- Carries four cable and tube couplers and a cable clamp inside a robot column of 120 mm bore, just beside its axis. Only light cable pulls; it rises and turns with the column.
- Datum: column axis as x = 0; underside of the bracket above as y = 0.
- Bracket: M3 threads at (±26, 5). Its nose comes through the plate's plane at |x| up to 20, y from 0 to 10.
- Couplers: on the front, 36 long, centred at y = -60, x = ±9 and ±23; three of their lines rise to the column's axis, behind the plate, and that of the coupler at x = -23 rises to a sensor in front of it. The couplers' clamp has M3 screws at (±33, -60).
- Cable clamp: on the front, 44 wide, from y = -151 to -133, M3 screws at x = -6.2, y = -137.5 and -146.5; no access to the back.
- Behind the plate, a motor plug has its screw at (0, -82). A key must reach it, and the plug's 7 mm cable must come forward above the cable clamp.
- 300 per year.

All interfaces lie in one plane, so a flat laser-cut plate will do: 5052-H32, 3.04 thick, with no bend. It is tumbled, because cables lie against its edges, and anodised.

A notch 42 wide runs from the top edge down to y = -42. It straddles the bracket's nose with 1 mm on each side, and lets the three lines pass from the couplers to the axis behind. The two arms left beside it carry the bracket's screws.

Below, a window 18 wide and 60 high lets a key reach the plug's screw and the cable come forward. It ends at y = -132, above the clamp.

Nobody can hold nuts behind the cable clamp, so its two holes are 4.2 mm, for pressed-in M3 nuts. The plate is 76 wide at the couplers and tapers to 58 at its foot.

CAD program (FreeCAD, mm):

```python
"""Coupler plate. It hangs from the bracket, astride its nose; X and Y are the brief's, the back lies at Z = 0 and the front looks to +Z."""

import FreeCAD as App
import Part
from FreeCAD import Vector


def grid(firsts, seconds):
    return [(a, b) for a in firsts for b in seconds]


def both(*values):
    return [side * value for value in values for side in (-1, 1)]


CLEARANCE = {3: 3.4, 4: 4.5, 5: 5.5, 6: 6.6, 8: 9}  # ISO 273, medium
CLINCH_HOLE = 4.2  # for M3 nuts and standoffs
DECK_T = 10
COUPLER_L = 36
COUPLER_Z = -60
COUPLER_SCREWS = both(33)
HANGER_T, HANGER_HALF, HANGER_GAP, HANGER_SCREWS = 3.04, 38, 21, grid(both(26), [DECK_T / 2])
HANGER_KNEE, HANGER_FOOT, HANGER_LOW = -74, 29, -152
HANGER_WINDOW = (-9, 9, -132, -72)  # for the shoulder's plug, its cable and a key to its screw: left, right, bottom, top
COLUMN_CLAMP_Z = -142  # all five lines are gripped here, below their plugs
HARNESS_SCREWS = both(4.5)
HARNESS_LAND = 5
HARNESS = {"turn": 7, "shoulder home": 3, "turn home": 3, "signal": 4, "shoulder": 7, "flip": 6, "vacuum": 4}


def drill(shape, places, diameter, depth):
    return shape.cut([Part.makeCylinder(diameter / 2, depth, Vector(x, y, 0)) for x, y in places])


def rounded(points, radius, thickness):
    outline = Part.makePolygon([Vector(x, y, 0) for x, y in [*points, points[0]]])
    prism = Part.Face(outline).extrude(Vector(0, 0, thickness))
    corners = [e for e in prism.Edges if e.BoundBox.ZLength > thickness / 2]
    return prism.makeFillet(radius, corners)


def oblong(left, right, low, high):
    return [(left, low), (right, low), (right, high), (left, high)]


def harness_lanes():
    """Where each cable lies across a harness clamp, half of them on either side of its screws."""
    edge, lanes = (sum(HARNESS.values()) + HARNESS_LAND) / 2 + 0.7, {}
    for name, d in HARNESS.items():
        edge -= HARNESS_LAND * (name == "shoulder")
        lanes[name], edge = edge - d / 2 - 0.1, edge - d - 0.2
    return lanes


HANGER_NUTS = grid([harness_lanes()["shoulder"]], [COLUMN_CLAMP_Z + step for step in HARNESS_SCREWS])  # the shoulder's cable lies in line with its plug

notch = COUPLER_Z + COUPLER_L / 2
half = [(HANGER_FOOT, HANGER_LOW), (HANGER_HALF, HANGER_KNEE), (HANGER_HALF, DECK_T), (HANGER_GAP, DECK_T), (HANGER_GAP, notch)]
plate = rounded([*half, *[(-x, y) for x, y in reversed(half)]], 2, HANGER_T)
plate = plate.cut(rounded(oblong(*HANGER_WINDOW), 4, HANGER_T))
plate = drill(plate, HANGER_SCREWS + grid(COUPLER_SCREWS, [COUPLER_Z]), CLEARANCE[3], HANGER_T)
plate = drill(plate, HANGER_NUTS, CLINCH_HOLE, HANGER_T)

result = plate
Part.show(result)
```
